At the fan end of a pump motor, this shield closes the frame and carries the rear bearing. Datum: the frame's rear face, z = 0, positive toward the fan.

- Frame: 160 mm bore; three M6 threads on a 178 mm circle at 90, 211 and 329°.
- Bearing: 62 × 16 mm, front face at z −5, on a 30 mm shaft. It must slide endways; a wave washer behind it, 2.8 mm high when fitted, presses with 120 N.
- Winding head: reaches z 8 between radii of 49 and 63 mm, and widens to 74 mm radius at z −12.
- Fan: 156 mm across, starts at z 22.
- Fan cowl: sits at z 7, held by four M4 screws on a 208 mm circle at 45° to the vertical.

The bearing's side load stays below 200 N. Open shed, splashed, air to 40 °C. Volume is 5,000 a year.

The bearing must be true to the frame's bore, or the rotor's air gap suffers. So the shield has a spigot of 159.96 mm, 5 mm long, turned in the same chucking as the 62 mm bearing seat.

At 5,000 a year, a die casting in A380 gives lugs, ears and a hollow inside in one shot. Walls are mostly 4 to 6 mm, so they freeze evenly. The load is small: 200 N on 62 × 16 mm is 0.2 N/mm².

To keep the motor short, the bearing boss reaches into the winding head. The hollow round it reaches z 15, which leaves 7 mm to the copper endways. The copper comes nearest at the spigot's inner edge, 4.2 mm away. The seat's floor lies at z 13.8: bearing plus 2.8 mm for the wave washer. The outside ends at z 19, 3 mm short of the fan, and the shaft's hole is 31 mm across.

Three lugs take the frame bolts. Four ears, 7 mm thick, give the M4 cowl screws 7 mm of thread.

CAD program (FreeCAD, mm):

```python
"""Rear shield."""

import math

import FreeCAD as App
import Part
from FreeCAD import Vector

TIE_HOLE = 6.6
FRAME_R = 85
BORE_R = 80
SPIGOT_L = 5
SLIP = 0.02
EDGE = 0.6
TIE_R, TIE_ANGLES, TIE_LUG_R, TIE_LUG_T = 89, (90, 211, 329), 7.5, 7
CORNERS = (45, 135, 225, 315)
EAR_R = 109.5
EAR_W = 16
COWL_SCREW_R = 104
REAR_BEARING = (30, 62, 16)
WAVE_H = 2.8


def around(shape, angles):
    return [shape.rotated(Vector(0, 0, 0), Vector(0, 0, 1), a) for a in angles]


def outline(*corners):
    """A polygon; a third number rounds that corner."""
    points = [Vector(c[0], c[1], 0) for c in corners]
    bends = []
    for i, c in enumerate(corners):
        p = points[i]
        if len(c) == 3:
            back = (points[i - 1] - p).normalize()
            ahead = (points[(i + 1) % len(points)] - p).normalize()
            half = back.getAngle(ahead) / 2
            inward = (back + ahead).normalize()
            reach = c[2] / math.tan(half)
            middle = p + inward * (c[2] / math.sin(half) - c[2])
            bends.append((p + back * reach, middle, p + ahead * reach))
        else:
            bends.append((p,))
    edges = []
    for i, bend in enumerate(bends):
        start, end = bends[i - 1][-1], bend[0]
        if start.distanceToPoint(end) > 1e-6:
            edges.append(Part.LineSegment(start, end).toShape())
        if len(bend) == 3:
            edges.append(Part.Arc(*bend).toShape())
    return Part.Wire(edges)


def revolved(*corners):
    """The solid of an outline of (radius, z) about z."""
    face = Part.Face(outline(*corners)).rotated(Vector(0, 0, 0), Vector(1, 0, 0), 90)
    return face.revolve(Vector(0, 0, 0), Vector(0, 0, 1), 360)


def tongue(tip, half_width, radius, draft):
    """A drafted tongue along x, from inside the frame out to the tip."""
    wires = []
    for z, d in ((0, draft), (TIE_LUG_T, 0)):
        x, y, r = tip + d, half_width + d, radius + d
        wire = outline((70, -y), (x, -y, r), (x, y, r), (70, y))
        wires.append(wire.translated(Vector(0, 0, z)))
    return Part.makeLoft(wires, True, True)


def rims(part, *places):
    """The round edges at these (radius, z)."""
    return [e for e in part.Edges if isinstance(e.Curve, Part.Circle)
            for r, z in places if abs(e.Curve.Radius - r) + abs(e.Curve.Center.z - z) < 0.01]


REAR_FLOOR, SHIELD_H, TAIL_HOLE_R = REAR_BEARING[2] - SPIGOT_L + WAVE_H, 19, 15.5


def shield_casting():
    seat = REAR_BEARING[1] / 2
    draft = TIE_LUG_T * math.tan(math.radians(2))
    flange = Part.makeCone(FRAME_R - 0.2 + draft, FRAME_R - 0.2, TIE_LUG_T)
    lugs = around(tongue(TIE_R + TIE_LUG_R, TIE_LUG_R, TIE_LUG_R, draft), TIE_ANGLES)
    ears = around(tongue(EAR_R, EAR_W / 2, 3, draft), CORNERS)  # ears that the cowl is screwed to
    flange = flange.multiFuse(lugs + ears).removeSplitter()
    flange = flange.cut(Part.makeCylinder(77, 20, Vector(0, 0, -10)))
    body = revolved((BORE_R - SLIP, -SPIGOT_L), (BORE_R - SLIP, 0), (78, TIE_LUG_T), (66, SHIELD_H, 5),
                    (TAIL_HOLE_R, SHIELD_H), (TAIL_HOLE_R, REAR_FLOOR),
                    (seat, REAR_FLOOR), (seat, -SPIGOT_L), (36, -SPIGOT_L), (37, 15, 2), (64, 15, 3), (74.6, 2, 3), (75, -SPIGOT_L))
    return flange.fuse(body).removeSplitter()


shield = shield_casting()
shield = shield.makeChamfer(EDGE, rims(shield, (REAR_BEARING[1] / 2, -SPIGOT_L), (BORE_R - SLIP, -SPIGOT_L)))
tie_hole = Part.makeCylinder(TIE_HOLE / 2, TIE_LUG_T + 2, Vector(TIE_R, 0, -1))
screw_hole = Part.makeCylinder(2, TIE_LUG_T + 2, Vector(COWL_SCREW_R, 0, -1))
shield = shield.cut(around(tie_hole, TIE_ANGLES) + around(screw_hole, CORNERS))

result = shield
Part.show(result)
```
